- Carries one finger of an air gripper and slides 10 mm outward in a greased slot. 6,000 a year.
- Datum: slot floor (height 0) and gripper axis (x = 0), jaw closed. An opposite jaw fills the far side of x = 0.
- Slot: 27 wide and 11.5 high with R1.5 upper corners, then 16 wide. The round body ends at radius 55.
- Finger: straddles a 16 mm seat at height 25.5; M8 screws at x = 23.75 and 45.75, 10 mm of thread; 4 mm key midway, 4 deep.
- Drive: a T-rib 16 wide and 4.9 thick on a 5.4 web, leaning inward 35° from vertical. Its inner shoulder crosses height 0 at x = 17.15. The groove behind it is 5.25 wide. The rib spans heights −6 to 4 closed, 8.7 to 18.7 open.
- Cover: underside at 19, inward of x = 14.8.
- Load: 900 N along x, either way, 50 mm above the seat.

A 900 N finger load high above the slot presses the foot hard against floor and roof while it slides. That calls for a hard, wear-resistant part: C45, drop forged, milled, induction hardened, ground and chrome plated. At 6,000 a year the forging die pays.

The foot is 26.6 wide and 11.42 high, which leaves 0.08 mm of vertical play. Its upper edges are chamfered 1.3 mm to clear the slot's corners. A shallow relief above the foot lets the grinding wheel run out.

The inner end is cut at 35° with an undercut 18 wide and 5.5 deep for the rib. Two lips, 5 mm thick, reach into the groove behind it: one face closes the jaw, the other opens it. The undercut has R1 roots, and 4.3 mm of the foot is left on each side.

Inward of x = 15.5 the jaw steps down to 18.5, so it passes under the cover.

The model, in OpenSCAD:

```openscad
// Jaw.

$fn = 96;
eps = 0.01;

CHAMFER = 0.5;
EDGE_BREAK = 0.2;
SLOT_W = 16;
TEE_W = 27;
TEE_H = 11.5;
TEE_ROOT_R = 1.5;       // at the roots of the slot's lips, against cracks
JAW_INNER = 15.5;
JAW_OUTER = 54;
JAW_H = 25.5;
GUIDE_PLAY = 0.08;
FOOT_SIDE_PLAY = 0.4;
RELIEF_H = 1;           // run-out for the grinding wheel above the foot
RELIEF_DEPTH = 0.3;
KEY_W = 4;              // cross groove that locates a finger
KEY_DEPTH = 4;
KEY_CHAMFER = 0.3;
ROOT_R = 0.5;           // in the inside corners of the step and the key groove, against cracks
FINGER_THREAD = 8;
FINGER_PITCH = 22;
FINGER_DEPTH = 10;
NOSE_X = 1;             // the step that runs under the cover
NOSE_H = 18.5;
RAMP_ANGLE = 35;        // from the axis
HOOK_X = 17;            // where the hook face leaves the sole
LIP_T = 5;
LIP_H = 15;
LIP_END_X = 10.5;
NECK_W = 6.4;
RIB_T = 5;
RIB_W = 16;
UNDERCUT_R = 1;         // at the roots of a jaw's lips, beside the rib, against cracks
RIB_GAP = 0.5;
THREAD_PITCH = 1.25;
TAP_DRILL = 6.8;
DRILL_POINT = 140;      // point angle
RUN_OUT = 2.2;          // pitches drilled past a thread
JAW_W = SLOT_W - GUIDE_PLAY;
FOOT_W = TEE_W - FOOT_SIDE_PLAY;
FOOT_H = TEE_H - GUIDE_PLAY;
FOOT_CHAMFER = TEE_ROOT_R - FOOT_SIDE_PLAY / 2;     // clears the roots of the slot's lips
KEY_X = (JAW_INNER + JAW_OUTER) / 2;
FINGER_XS = [KEY_X - FINGER_PITCH / 2, KEY_X + FINGER_PITCH / 2];
UNDERCUT_T = RIB_T + RIB_GAP;
UNDERCUT_W = RIB_W + 2 * UNDERCUT_R;

// Depth of a tap drill's full diameter under a thread.
function drill_depth(depth, pitch) = depth + RUN_OUT * pitch;

function point_length(d) = d / 2 / tan(DRILL_POINT / 2);

// A rectangle with its low corner at the origin and rounded corners.
module rounded_square(size, r) {
    offset(r = r) offset(delta = -r) square(size);
}

// A blind tapped hole down from z = 0, with its chamfer and tap drill.
module tapped_hole(d, depth, pitch, drill) {
    floor_z = -drill_depth(depth, pitch);
    rotate_extrude()
        polygon([
            [0, eps], [0, floor_z - point_length(drill)], [drill / 2, floor_z], [drill / 2, -depth],
            [d / 2, -depth], [d / 2, -EDGE_BREAK], [d / 2 + EDGE_BREAK, 0], [d / 2 + EDGE_BREAK, eps]
        ]);
}

module tee_section() {
    difference() {
        union() {
            polygon([
                [-FOOT_W / 2 + CHAMFER, 0], [FOOT_W / 2 - CHAMFER, 0],
                [FOOT_W / 2, CHAMFER], [FOOT_W / 2, FOOT_H - FOOT_CHAMFER],
                [FOOT_W / 2 - FOOT_CHAMFER, FOOT_H], [-FOOT_W / 2 + FOOT_CHAMFER, FOOT_H],
                [-FOOT_W / 2, FOOT_H - FOOT_CHAMFER], [-FOOT_W / 2, CHAMFER]
            ]);
            translate([-JAW_W / 2, 0]) square([JAW_W, JAW_H]);
        }
        for (side = [-1, 1])
            translate([side * JAW_W / 2 - RELIEF_DEPTH, FOOT_H])
                square([2 * RELIEF_DEPTH, RELIEF_H]);
    }
}

// Side view of the steps under the cover and the finger's key groove.
module step_profile() {
    translate([0, NOSE_H]) rounded_square([JAW_INNER, JAW_H], ROOT_R);
    translate([LIP_END_X - JAW_INNER, LIP_H]) square([JAW_INNER, JAW_H]);
    translate([KEY_X - KEY_W / 2, JAW_H - KEY_DEPTH])
        rounded_square([KEY_W, 2 * KEY_DEPTH], ROOT_R);
    // chamfers of the key groove
    translate([KEY_X, JAW_H]) circle(r = KEY_W / 2 + KEY_CHAMFER, $fn = 4);
}

// Square to the ramp: x points out of the jaw's hook face.
module ramp_profile() {
    translate([0, -UNDERCUT_W / 2]) rounded_square([UNDERCUT_T, UNDERCUT_W], UNDERCUT_R);
    translate([-LIP_T - eps, -NECK_W / 2]) square([LIP_T + 2 * eps, NECK_W]);
    translate([-LIP_T - JAW_H, -TEE_W / 2]) square([JAW_H, TEE_W]);
}

difference() {
    // T-section
    translate([NOSE_X, 0, 0]) rotate([90, 0, 90])
        linear_extrude(JAW_OUTER - NOSE_X) tee_section();

    // steps under the cover, and the finger's key groove
    rotate([90, 0, 0]) linear_extrude(TEE_W, center = true) step_profile();

    // lead-in for the body's slot
    for (side = [-1, 1])
        translate([NOSE_X, side * JAW_W / 2, FOOT_H])
            cylinder(r = CHAMFER, h = NOSE_H, $fn = 4);

    // slanted end with its undercut slot
    translate([HOOK_X, 0, 0]) rotate([0, -RAMP_ANGLE, 0])
        linear_extrude(2 * JAW_OUTER, center = true) ramp_profile();

    // lead-in for the web of the T-rib
    translate([0, 0, LIP_H]) rotate([90, 0, 90])
        cylinder(r = NECK_W / 2 + CHAMFER, h = LIP_END_X, $fn = 4);

    for (x = FINGER_XS)
        translate([x, 0, JAW_H])
            tapped_hole(FINGER_THREAD, FINGER_DEPTH, THREAD_PITCH, TAP_DRILL);
}
```
